Three live 200 V terminals and an earth screw on top of a servo motor's case need a watertight housing that also takes any pull on the power cable. Measure back from the motor's mounting face and up from the case's flat top, 35 mm wide. M3 threads, open to the motor's inside, lie at 56 mm, 12.5 mm to each side; their screws have 6 mm nylon sealing washers. The earth lug is at 64.5 mm, 10.5 mm to one side, and the terminals, 6.9 mm high, at 68.25 mm, reaching 11.1 mm to the other. Their plastic holder, 2.5 mm high, reaches 12.8 mm to that side and back to 70.25 mm.

A seam at 72.5 mm mustn't open into the housing, and another cover begins at 77.8 mm. From that cover a 6.2 mm cable rises forward over the housing, its middle 16.5 mm up at 77 mm. The 6.6 mm cable leaves toward the front, 5.5 mm up, through a rubber grommet, whose neck is 10.3 mm wide and whose 1.5 mm rim lies inside the wall. A ring crimped on it from 49.55 to 52.55 mm has flat ears 13 mm across and 2 high. Below lies a 1 mm gasket, squeezed to 0.8. Height limit 18 mm; 100,000 a year.

The housing must insulate 200 V terminals and hold a cable, so it is moulded in flame-retardant PBT-GF30, parted at its sealing face. It is 33 mm square with 2 mm walls, and its top comes 13 mm above the case.

Two cross walls stand 0.25 mm off each end of the crimped ring and stop pull and push. Ribs end 0.25 mm above its ears and stop twist. Only that 0.25 mm of play can reach the solder joints behind. The front wall has an arched doorway, 9.6 mm wide and open at the bottom, so that the block drops over cable and grommet already in place.

Two M3 screws sit in pockets open to the sides. Feet 0.8 mm high stand on the case and fix the gasket's squeeze at 20%. A cross wall at 71.4 mm closes the room on the case itself, ahead of the seam at 72.5. The roof slopes down at the rear, and the block ends at 77 mm, 0.8 mm short of the next cover.

The part in build123d (millimetres):

```python
"""Lead block. Its sealing face is z = 0, 0.8 above the case's top, on which its feet stand; y = 0 lies 60.5 behind the mounting face, and the lead leaves toward -y."""

from math import atan2, cos, degrees, radians, sin, tan
from build123d import *

SIDE = 60
POCKET_W = 6.4
CAST_DRAFT = 1.5
MOULD_DRAFT = 0.7
METRIC = {2.5: (0.45, 2.05, 2.9), 3: (0.5, 2.5, 3.4), 5: (0.8, 4.2, 5.5)}
GASKET_GAP = 0.8
BLOCK_FOOT_D = 5.2
WALL = 2
NOTCH_WALL = 1.4
Z_BLOCK, BLOCK_W, BLOCK_L, BLOCK_TOP, BLOCK_SKIRT = 44, 33, 33, 43, 5.2
ROOF_W, ROOF_L, BLOCK_SCREW_X, Z_BLOCK_SCREW, BLOCK_SEAT = 28, 25.5, 12.5, 56, 4.7
POWER_Y = 35.5
GROMMET_D = 9.6
GROMMET_RIM_T = 1.5
CROSS_WALL_T = 1.5
Z_SEAL_WALL = 71.4
POWER_LEAD_D = 6.6
CRIMP_L = 3
CRIMP_PLAY = 0.25
EARS_W = 13
EARS_T = 2
BLOCK_H = BLOCK_TOP - SIDE / 2 - GASKET_GAP
POWER_H = POWER_Y - SIDE / 2 - GASKET_GAP
BLOCK_SCREW_Y, SEAL_WALL_Y = (z - Z_BLOCK - BLOCK_L / 2 for z in (Z_BLOCK_SCREW, Z_SEAL_WALL))
Z_CRIMP = Z_BLOCK + WALL + GROMMET_RIM_T + 0.3 + CROSS_WALL_T + CRIMP_PLAY
LOW = (Align.CENTER, Align.CENTER, Align.MIN)


def polar(r, angle):
    return r * cos(radians(angle)), r * sin(radians(angle))


BLOCK_SCREWS = [(BLOCK_SCREW_X, BLOCK_SCREW_Y), (-BLOCK_SCREW_X, BLOCK_SCREW_Y)]


def open_slots(centres, width, run=12, lean=0):
    """Round-ended slots that run from each centre out through the nearest side, leaning toward the nearest corner."""
    with BuildSketch() as slots:
        for x, y in centres:
            way = 90 * round(degrees(atan2(y, x)) / 90) + lean
            dx, dy = polar(run / 2, way)
            with Locations((x + dx, y + dy)):
                SlotCenterToCenter(run, width, rotation=way)
    return slots.sketch


def block_shell(wall):
    """The lead block's outside, or with a wall its inside: a skirt, and a roof that slopes in at the sides and the rear."""
    lean = tan(radians(CAST_DRAFT))
    front = lambda z: -BLOCK_L / 2 + lean * z + wall
    rows = [(0, BLOCK_W / 2 - wall, BLOCK_L / 2 - wall),
            (BLOCK_SKIRT - wall / 3, BLOCK_W / 2 - lean * BLOCK_SKIRT - wall, BLOCK_L / 2 - lean * BLOCK_SKIRT - wall),
            (BLOCK_H - wall, ROOF_W / 2 - 0.7 * wall, front(BLOCK_H) + ROOF_L - 1.4 * wall)]
    with BuildPart() as shell:
        for z, half, rear in rows:
            with BuildSketch(Plane.XY.offset(z)):
                Polygon((-half, front(z)), (half, front(z)), (half, rear), (-half, rear), align=None)
        loft(ruled=True)
    return shell.part


def arch(width, height):
    """A doorway: upright sides from y = 0, round about y = height."""
    with BuildSketch() as way:
        with BuildLine():
            foot = width / 2 + height * tan(radians(CAST_DRAFT))
            x, y = polar(width / 2, CAST_DRAFT)
            Polyline((-x, height + y), (-foot, 0), (foot, 0), (x, height + y))
            ThreePointArc((x, height + y), (0, height + width / 2), (-x, height + y))
        make_face()
    return way.sketch


crimp, span = Z_CRIMP + CRIMP_L / 2 - Z_BLOCK - BLOCK_L / 2, CRIMP_L + 2 * CRIMP_PLAY + CROSS_WALL_T
with BuildPart() as room:
    add(block_shell(WALL))
    with BuildSketch(Plane.XY.offset(BLOCK_H)):  # walls round the screw pockets, on both sides of the crimp ring and behind the terminals
        add(open_slots(BLOCK_SCREWS, POCKET_W + 2 * NOTCH_WALL + 0.4))
    extrude(amount=-BLOCK_H, taper=1, mode=Mode.SUBTRACT)
    with BuildSketch(Plane.XY.offset(BLOCK_H)):
        with Locations((0, crimp - span / 2), (0, crimp + span / 2), (0, SEAL_WALL_Y)):
            Rectangle(BLOCK_W, CROSS_WALL_T + 0.2)
    extrude(amount=-BLOCK_H, taper=MOULD_DRAFT, mode=Mode.SUBTRACT)
    with BuildSketch(Plane.XY.offset(BLOCK_H)):  # ribs over the ring's ears keep the lead from twisting
        with Locations((0, crimp)), GridLocations(EARS_W - CROSS_WALL_T, 0, 2, 1):
            Rectangle(CROSS_WALL_T, span)
    extrude(amount=POWER_H + EARS_T / 2 + CRIMP_PLAY - BLOCK_H, taper=MOULD_DRAFT, mode=Mode.SUBTRACT)
with BuildPart() as block:
    add(block_shell(0))
    fillet([e for e in block.edges() if e.center().Z > BLOCK_SKIRT + 1 or 1 < e.center().Z < BLOCK_SKIRT - 1], 0.5)
    add(room.part, mode=Mode.SUBTRACT)
    with BuildSketch(Plane.XY.offset(BLOCK_H)):
        add(open_slots(BLOCK_SCREWS, POCKET_W))
    extrude(amount=BLOCK_SEAT - BLOCK_H, taper=1, mode=Mode.SUBTRACT)
    with Locations(*[(x, y, -GASKET_GAP) for x, y in BLOCK_SCREWS]):
        Cylinder(BLOCK_FOOT_D / 2, GASKET_GAP, align=LOW)
        Cone(METRIC[3][2] / 2 + 0.06, METRIC[3][2] / 2, GASKET_GAP + BLOCK_SEAT, align=LOW, mode=Mode.SUBTRACT)
    with BuildSketch(Plane.XZ.offset(BLOCK_L / 2)):
        add(arch(GROMMET_D, POWER_H))
    extrude(amount=-WALL - 0.6, mode=Mode.SUBTRACT)
    with BuildSketch(Plane.XZ.offset(-crimp)):
        add(arch(POWER_LEAD_D + 0.1, POWER_H))
    extrude(amount=span / 2 + CROSS_WALL_T, both=True, mode=Mode.SUBTRACT)

result = block.part
```
